This drilled circuit board holds a robot's two floor sensors and their socket; copper is laid out later. Datum: midway between its two fixing screws; x right, y forward, in mm.
- M3 screws at x ±9 clamp it between a caster below (radius 8.6) and a metal lip above, which reaches from y −5 to 8. A nylon washer at each screw, 7 across and 0.8 thick, keeps the board off the lip. The caster pushes up with about 13 N.
- RJ45 jack on top, 15.8 wide and deep, mouth rearward. Behind the mouth: eight 0.89 holes at 1.016 pitch, alternately 8 and 9.78 back; 3.25 holes at ±6.35, 5.46 back; 1.57 holes at ±8.13, 8.89 back.
- Two reflective heads below, 5.8 × 10.2, ahead of the caster: 1.0 holes at ±1.27, ±2.75; 2.5 holes at ±1.9, 0.
- Both heads must fit on a line 20 wide.
- Indoor use; 1,000 a year.

The caster pushes midway between the two washers, which are 18 mm apart. Even if a strip of board as wide as the caster, 17.2 mm, bridged them alone, 13 N would stress it to only 8 MPa. FR4 bears over 300 MPa, so ordinary 1.6 mm FR4, drilled and routed as a circuit board, is enough.

The heads sit 12.4 mm apart, which leaves 3.8 mm from each centre to the edge of a 20 mm line. I place them 18.5 mm ahead of the screws. There they clear the caster by 4.8 mm, and their solder tails come up in front of the lip.

The jack's mouth is flush with the rear edge, 25.5 mm behind the screws. Its front end then stops 4.7 mm short of the lip, so its height does not matter.

That gives a board 24 × 50 mm with 2 mm corners. The width is tight: only 1.4 mm remains outside each 3.2 mm screw hole. Two further 3.2 mm holes lie 8 mm ahead of the screws.

CAD program (OpenSCAD, mm):

```openscad
// Line board. The origin is the centre of its underside, 0.5 mm behind the midpoint between the fixing screws.

$fn = 96;

LAMINATE = 1.6;
POST_HOLE = 3.2;
JACK_WIRE_PITCH = 1.016;
JACK_PINS = concat(
    [for (k = [0:7]) [JACK_WIRE_PITCH * (k - 3.5), -8 - 1.78 * (k % 2), 0.89]],
    [for (p = [[6.35, -5.46, 3.25], [8.13, -8.89, 1.57]], s = [-1, 1]) [s * p[0], p[1], p[2]]]
);
LINE_BOARD = [24, 50];
LINE_R = 2;
LINE_Y = 83;
SPARE_HOLE_X = 8;
SPARE_HOLE_Y = 8.5;
HEAD_X = 6.2;
HEAD_Y = 19;
HEAD_PINS = concat(
    [for (s = [-1, 1], t = [-1, 1]) [s * 1.27, t * 2.75, 1]],
    [for (s = [-1, 1]) [s * 1.9, 0, 2.5]]
);
CASTER_Y = 83.5;
CASTER_SCREW_X = 9;

LINE_JACK_AT = [0, -LINE_BOARD[1] / 2, 180];
HEADS_AT = [for (s = [-1, 1]) [s * HEAD_X, HEAD_Y, 0]];
LINE_HOLES = [for (s = [-1, 1]) [s * CASTER_SCREW_X, CASTER_Y - LINE_Y, POST_HOLE]];
SPARE_HOLES = [for (s = [-1, 1]) [s * SPARE_HOLE_X, SPARE_HOLE_Y, POST_HOLE]];

// Round holes, each given as [x, y, diameter].
module round_holes(holes) {
    for (h = holes)
        translate([h[0], h[1]])
            circle(d = h[2]);
}

// Places its children at [x, y, angle].
module seat(at) {
    translate([at[0], at[1]])
        rotate(at[2])
            children();
}

module rounded_rectangle(size, radius) {
    offset(r = radius)
        square([size[0] - 2 * radius, size[1] - 2 * radius], center = true);
}

linear_extrude(height = LAMINATE)
    difference() {
        rounded_rectangle(LINE_BOARD, LINE_R);
        round_holes(LINE_HOLES);
        round_holes(SPARE_HOLES);
        seat(LINE_JACK_AT) round_holes(JACK_PINS);
        for (at = HEADS_AT)
            seat(at) round_holes(HEAD_PINS);
    }
```
